- Lets a clamping socket made for a 28 mm motor shaft hold a 19 mm one. Fitters leave it out for the larger motor.
- Socket: bore 28 H6, 41 mm deep, outside 30.97 mm. An outer collar of 31 mm bore squeezes the first 18 mm from the mouth.
- Motor shaft: plain, 19 mm, reaching 29 to 39 mm past the mouth.
- It must pass the squeeze on to the shaft, carry 36 N m by friction and run true at up to 6,000 rpm.
- It must not slip down into the socket, nor catch on the collar.
- Dry, 0 to 90 °C.
- One with each gearbox: 5,000 a year.

The bushing only passes pressure on, so plain C45 is strong enough. Bore and outside are turned in one chucking, which keeps the motor shaft central; then it is slit and blackened against rust.

The bore is 19 mm and the outside 27.98 mm, an easy slide into the socket. A wall of 4.5 mm would hardly close by itself, so a 1.5 mm slit runs the full length and lets the ring shut onto the shaft. The body is 30 mm long: the collar squeezes the first 18 mm, and the rest guides the shaft further in.

A rim 1.5 mm thick stops it at the socket's mouth and gives fingers something to pull on. At 30.5 mm across, the rim rests on the socket's end and stays clear of the collar, whose bore is 31 mm.

The model, in FreeCAD:

```python
"""Bushing."""

import FreeCAD as App
import Part
from FreeCAD import Vector

PRESS = 0.02
EDGE = 0.3
LEAD_IN = 0.5
CORNER_R = 0.5
SOCKET_BORE = 28
MOTOR_SHAFT_D, BUSHING_L, BUSHING_RIM_D, BUSHING_RIM_T, BUSHING_SLIT = 19, 30, 30.5, 1.5, 1.5
BUSHING_D = SOCKET_BORE - PRESS  # about g7
BUSHING_OUTSIDE = [(BUSHING_RIM_D, -BUSHING_RIM_T, "C", EDGE), (BUSHING_RIM_D, 0), (BUSHING_D, 0, "R", CORNER_R), (BUSHING_D, BUSHING_L, "C", LEAD_IN)]
BUSHING_INSIDE = [(MOTOR_SHAFT_D, -BUSHING_RIM_T, "C", LEAD_IN), (MOTOR_SHAFT_D, BUSHING_L, "C", LEAD_IN)]


def half_section(corners):
    """The closed outline of a turned body, right of its axis."""
    points = [Vector(c[0] / 2, 0, c[1]) for c in corners]
    edges = []
    first = last = None
    for i, c in enumerate(corners):
        p = points[i]
        start = end = p
        if len(c) == 4:
            kind, size = c[2:]
            start = p + (points[i - 1] - p).normalize() * size
            end = p + (points[(i + 1) % len(points)] - p).normalize() * size
        if last is None:
            first = start
        else:
            edges.append(Part.LineSegment(last, start).toShape())
        if len(c) == 4:
            if kind == "C":
                edges.append(Part.LineSegment(start, end).toShape())
            else:
                center = start + end - p  # the corner is square
                middle = center + (p - center).normalize() * size
                edges.append(Part.Arc(start, middle, end).toShape())
        last = end
    edges.append(Part.LineSegment(last, first).toShape())
    return Part.Face(Part.Wire(edges))


def make_bushing():
    section = half_section(BUSHING_OUTSIDE + BUSHING_INSIDE[::-1])
    # Start the turn at -X, so that the seam falls in the slit
    section = section.rotated(Vector(0, 0, 0), Vector(0, 0, 1), 180)
    bushing = section.revolve(Vector(0, 0, 0), Vector(0, 0, 1), 360)
    slit = Part.makeBox(BUSHING_RIM_D, BUSHING_SLIT, 3 * BUSHING_L, Vector(-BUSHING_RIM_D, -BUSHING_SLIT / 2, -3 * BUSHING_L / 2))
    return bushing.cut(slit)


result = make_bushing()
Part.show(result)
```
